This pinion runs loose on a hardened 1.4 mm shaft in a micro servo and carries 26 mN·m at stall. Heights count from the brass bush under it.

- A brass wheel fixed to it lies from 1.2 to 2.1 mm. Its bore is 2.4 mm round with nine grooves, 2.9 across, for module 0.3 teeth, open to the top.
- It drives a steel wheel from 2.4 to 3.7 mm: 31 teeth, module 0.3, 20 degrees, shifted in by 0.5 module, 6.0 mm away.
- Another wheel, 9.6 mm across, turns on that same distant axis from 0.1 to 0.9 mm and must stay clear.
- A washer lies at 3.9 mm. Pushes of up to 20 N pass from it through this part to the bush, which is 2.2 mm across.
- The maker can't grind bores under 3 mm.
- 60,000 a year.

The tooth load is 26 / 1.35 = 19 N on a 1.3 mm face, roughly 1,200 MPa on the flanks. Brass won't last there, so I use 42CrMo4: turned, reamed, hobbed, then hardened to 50 HRC. The bore is reamed to 1.42 mm before hardening and left so, since it can't be ground.

The part has three steps over 3.7 mm. The lowest 1.1 mm is a plain hub, 2.1 mm across. The neighbouring wheel's tips come within 1.2 mm of this axis, so the hub clears them by 0.15 mm where teeth would collide. Next come stubs 2.91 mm across, pressed 0.01 mm into the brass wheel and ending flush with its underside. Above stand nine full teeth, shifted out against undercut, whose ends stop on the wheel. The root, 2.25 mm across, leaves 0.41 mm of wall. Both end faces pass a push on to the bush.

CAD program (build123d, mm):

```python
"""Second pinion. z = 0 is its underside, which lies 0.1 above the bush when the pinion is midway in its float."""

import math
from build123d import *

UPPER_SEAM = 14.3
WALL = 0.8
LEAD_IN = 0.2
STAGES = [(0.2, 10, 47, 0.8), (0.3, 9, 31, 0.9), (0.3, 9, 31, 1.3), (0.3, 9, 31, 2.1)]
PRESSURE_ANGLE, SHIFT, BACKLASH = 20, 0.5, 0.012  # pinions are shifted out and wheels in; backlash of each gear
PINION_ADDENDUM = 0.9
DECK_Z = UPPER_SEAM + WALL
WHEEL_Z = [DECK_Z + rise for rise in (0.2, 1.3, 2.5, 4.2)]  # undersides of the four wheels
WHEEL_TOP = [z + stage[3] for z, stage in zip(WHEEL_Z, STAGES)]
STUB_D = 2.9
STUB_PRESS = [0.1, 0.01, 0.01]  # on the lands of the stubs, in the acetal, the brass and the steel wheel
HUB_D = 2.1  # the plain hubs of the second and third pinion clear the tips of the wheel beside them
END_PLAY, PINION_OVER, EDGE_BREAK, BORE_BREAK = 0.05, 0.1, 0.1, 0.1  # each stack of gears floats by 0.2 in all
PIN_D = 1.2
SEAT_TOP = DECK_Z + 2 * END_PLAY
POT_SHAFT_D = 1.4
RUNNING_PLAY = 0.02
PINION_BORES = [d + RUNNING_PLAY for d in (PIN_D, POT_SHAFT_D, PIN_D)]
HUB_Z = [SEAT_TOP + END_PLAY, SEAT_TOP + 2 * END_PLAY, WHEEL_TOP[1] + PINION_OVER + END_PLAY]  # undersides of the three pinions
UP = (Align.CENTER, Align.CENTER, Align.MIN)


def polar(radius, angle):
    return radius * math.cos(angle), radius * math.sin(angle)


def tip_diameter(module, teeth, shift):
    return module * (teeth + 2 * (PINION_ADDENDUM if shift > 0 else 1) + 2 * shift)


def gear_outline(module, teeth, shift, backlash=BACKLASH):
    """Involute spur teeth with round roots, one tooth on +x."""
    alpha, pitch_r = math.radians(PRESSURE_ANGLE), module * teeth / 2
    base_r, tip_r = pitch_r * math.cos(alpha), tip_diameter(module, teeth, shift) / 2
    root_r = pitch_r - module * (1.25 - shift)
    foot_r = root_r + 0.2 * module
    start_r = max(base_r, foot_r)

    def half_angle(r):
        at = math.acos(min(base_r / r, 1))
        return (math.pi / 2 + 2 * shift * math.tan(alpha) - backlash / module) / teeth + math.tan(alpha) - alpha - math.tan(at) + at

    radii = [foot_r, start_r + 0.4 * (tip_r - start_r), tip_r]
    step = 2 * math.pi / teeth
    with BuildSketch(mode=Mode.PRIVATE) as outline:
        with BuildLine():
            for centre in (k * step for k in range(teeth)):
                rising, falling = ([polar(r, centre + side * half_angle(r)) for r in radii] for side in (-1, 1))
                ThreePointArc(*rising)
                ThreePointArc(rising[-1], polar(tip_r, centre), falling[-1])
                ThreePointArc(*falling[::-1])
                ThreePointArc(falling[0], polar(root_r, centre + step / 2), polar(foot_r, centre + step - half_angle(foot_r)))
        make_face()
    return outline.sketch


def circle_at(part, x, y, z, d):
    """The round edges of diameter d about an upright axis, at height z."""
    return [e for e in part.edges().filter_by(GeomType.CIRCLE) if (e.arc_center - Vector(x, y, z)).length < 1e-3 and abs(2 * e.radius - d) < 0.08]


def pinion_sizes(stage):
    """The pinion that is pressed into that stage's wheel: the diameter over its stubs, and the heights at which hub, stubs and teeth end."""
    return STUB_D + STUB_PRESS[stage], *(z - HUB_Z[stage] for z in (WHEEL_Z[stage], WHEEL_TOP[stage], WHEEL_TOP[stage + 1] + PINION_OVER))


def spigot_outline(stage):
    """Diameter and height of each corner, from the pinion's underside to the shoulder that the wheel stops on."""
    spigot_d, hub, spigot, length = pinion_sizes(stage)
    foot = hub if hub > EDGE_BREAK else 0
    stubs = [(spigot_d - 2 * LEAD_IN, foot), (spigot_d, foot + LEAD_IN), (spigot_d, spigot)]
    return [(HUB_D, 0), (HUB_D, foot), *stubs] if foot else stubs


stage = 1

module, teeth = STAGES[stage + 1][:2]
spigot_d, hub, spigot, length = pinion_sizes(stage)
with BuildPart() as gear:
    with BuildSketch():
        add(gear_outline(module, teeth, SHIFT))
    extrude(amount=length)
    with BuildSketch(Plane.XZ):
        Polygon((spigot_d, 0), (spigot_d, spigot), *[(d / 2, z) for d, z in spigot_outline(stage)[::-1]], align=None)
    revolve(axis=Axis.Z, mode=Mode.SUBTRACT)
    Cylinder(PINION_BORES[stage] / 2, length, align=UP, mode=Mode.SUBTRACT)
    chamfer([edge for z in (0, length) for edge in circle_at(gear, 0, 0, z, PINION_BORES[stage])], BORE_BREAK)

result = gear.part
```
